To throw off a used tip, a pusher inside the pipette's handle moves 7 mm down. Your part carries that push to the tip. Levels count up from the tip seat's end.

- The tip's rim sits at 7: 7.3 mm across, mouth 5.2. Leave a small gap at rest.
- Inside you is a cone: 5.45 mm across at 10, 6.5 at 68, 11.9 at 76, 12.3 up to 94. There an 18 mm flange is your upper stop.
- Around your top is the handle's mouth, from 83.5: inside it measures 10.3 to the front, 9.7 to each side and 16.2 to the back.
- The pusher's tongue comes down at the back, 4.6 wide, between 14.5 and 15.7 from the axis, ending at 85. It has an eye 2.1 wide, from 87 to 91.5. Its shoulders are at 94.25.

Design for 30 N. Users take the part off for cleaning without tools, and it goes through the autoclave at 121 °C.

PP stands the autoclave and is tough enough for a latch, and the part is moulded over one long core. The tube's bore widens from 5.8 mm at the tip to 7 at the flare, which lets that core out and clears the cone by about 0.2 a side or more.

The lower end stands at 7.8, 0.8 above the rim. Its flat, 5.8 to 6.8 across, is 9.9 mm², so 30 N make 3 MPa.

The push comes from the back, off the axis. The collar at the top slides in the handle's mouth, and the tube's far end steadies itself on the cone some 80 mm below, so the sideways force stays small. Between them the tube flares into a bell that clears the cone's thick part.

At the back a notch takes the tongue, and a tooth 1.8 wide catches in its eye. The tooth has a long ramp from the notch's floor, so the sleeve pushes on, but only while the pusher is held down. To pass the tooth the tongue must spring back 1.2 mm, and inside the mouth it has only 0.5. Held 7 mm down, it ends at 78, 5.5 below the mouth, and is free to bend. To take the sleeve off, hold the pusher down again, prise the tongue off the tooth with a fingernail and pull. The collar's upper edge is tapered to find the mouth.

CAD program (CadQuery, mm):

```python
"""Ejector sleeve."""

from math import acos, cos, radians, sin, sqrt, tan
import cadquery as cq

FOOT_Z = 83.5
TOP_Z = 200
WALL = 1.5
FRONT_R, BACK_X = (11.8, 13.2), (17.7, 18.8)  # at the foot, at the top
FACET_X, SIDE_ANGLE, CORNER_R = (3.8, -5.8), 26, 2.5
FLANGE_Z = 94
SLEEVE_Z, FLARE_Z, COLLAR_Z = 7.8, (66.8, 73.3), 83.7
TUBE_R, TUBE_BORE_R, BELL_R, BELL_BACK, BELL_WALL = (3.7, 4.6), (2.9, 3.5), 7.4, -12.3, 1.15
NOTCH_X, NOTCH_W, LATCH_Z, TOOTH_X, TOOTH_W = -12.6, 5.1, 87, -15.7, 1.8
COLLAR_LEAD = 1.6


def level(z):
    return cq.Workplane("XY", origin=(0, 0, z))


def loft(sections, ruled=False):
    return cq.Workplane(obj=cq.Solid.makeLoft(sections, ruled))


def handle_sizes(z):
    """Front radius, half width and depth of the back of the handle at a level."""
    share = (z - FOOT_Z) / (TOP_Z - FOOT_Z)
    r, back = (a + (b - a) * share for a, b in (FRONT_R, BACK_X))
    return r, sqrt(r**2 - FACET_X[0] ** 2), back


def handle_section(z, inset=0, like=None):
    """The handle's outline at z (or as it is at the level `like`): round front, window facets, sloping flanks, flat back."""
    r, w, back = (size - inset for size in handle_sizes(like or z))
    front, rear = sqrt(r**2 - w**2), FACET_X[1] + inset * tan(radians(SIDE_ANGLE / 2))
    flank = w - (rear + back) * tan(radians(SIDE_ANGLE))
    outline = (
        level(z)
        .moveTo(front, -w)
        .threePointArc((r, 0), (front, w))
        .lineTo(rear, w)
        .lineTo(-back, flank)
        .lineTo(-back, -flank)
        .lineTo(rear, -w)
        .close()
    )
    return outline.val().fillet2D(max(CORNER_R - inset, 0.6), outline.vertices("<X").vals())


def egg(z, r, back):
    """The sleeve's outline: round in front, drawn out to a blunt back."""
    tail = r - 3.4
    centre = back + tail
    angle = acos((r - tail) / centre)
    a, b = (r * cos(angle), r * sin(angle)), (centre + tail * cos(angle), tail * sin(angle))
    return (
        level(z)
        .moveTo(a[0], -a[1])
        .threePointArc((r, 0), a)
        .lineTo(*b)
        .threePointArc((back, 0), (b[0], -b[1]))
        .close()
        .val()
    )


def disc(z, r):
    return level(z).circle(r).val()


def sleeve_room():
    r, back, step = BELL_R - BELL_WALL, BELL_BACK + BELL_WALL, COLLAR_Z + 1.5
    room = loft([disc(SLEEVE_Z, TUBE_BORE_R[0]), disc(FLARE_Z[0] + 0.5, TUBE_BORE_R[1]), egg(FLARE_Z[1] + 0.6, r, back), egg(step, r + 0.15, back - 0.15)], ruled=True)
    return room.union(loft([egg(step, r + 1.5, back - 0.2), egg(FLANGE_Z, r + 1.6, back - 0.3)]))


sleeve = loft([disc(SLEEVE_Z, TUBE_R[0]), disc(FLARE_Z[0], TUBE_R[1]), egg(FLARE_Z[1], BELL_R, BELL_BACK), egg(COLLAR_Z, BELL_R + 0.15, BELL_BACK - 0.15)], ruled=True)
sleeve = sleeve.edges("<Z").fillet(0.3)

# collar, guided in the handle; its lead-in is widest in front, where the bent tongue pushes it
lead_in = handle_section(FLANGE_Z, WALL + 0.8, like=FOOT_Z).moved(cq.Location((-0.4, 0, 0)))
collar = loft([handle_section(COLLAR_Z, 2.3, like=FOOT_Z), handle_section(FLANGE_Z - COLLAR_LEAD, WALL + 0.35, like=FOOT_Z), lead_in], ruled=True)
sleeve = sleeve.union(collar).cut(sleeve_room())

# notch for the pusher's tongue, and the tooth that latches in it, ramped from the notch's floor
notch = level(COLLAR_Z).center(NOTCH_X - 3, 0).box(6, NOTCH_W, 12, centered=(True, True, False))
tooth = (
    cq.Workplane("XZ")
    .polyline([(NOTCH_X, LATCH_Z), (TOOTH_X, LATCH_Z), (TOOTH_X, LATCH_Z + 0.8), (NOTCH_X, FLANGE_Z - 0.3)])
    .close()
    .extrude(TOOTH_W / 2, both=True)
)

result = sleeve.cut(notch).union(tooth)
```
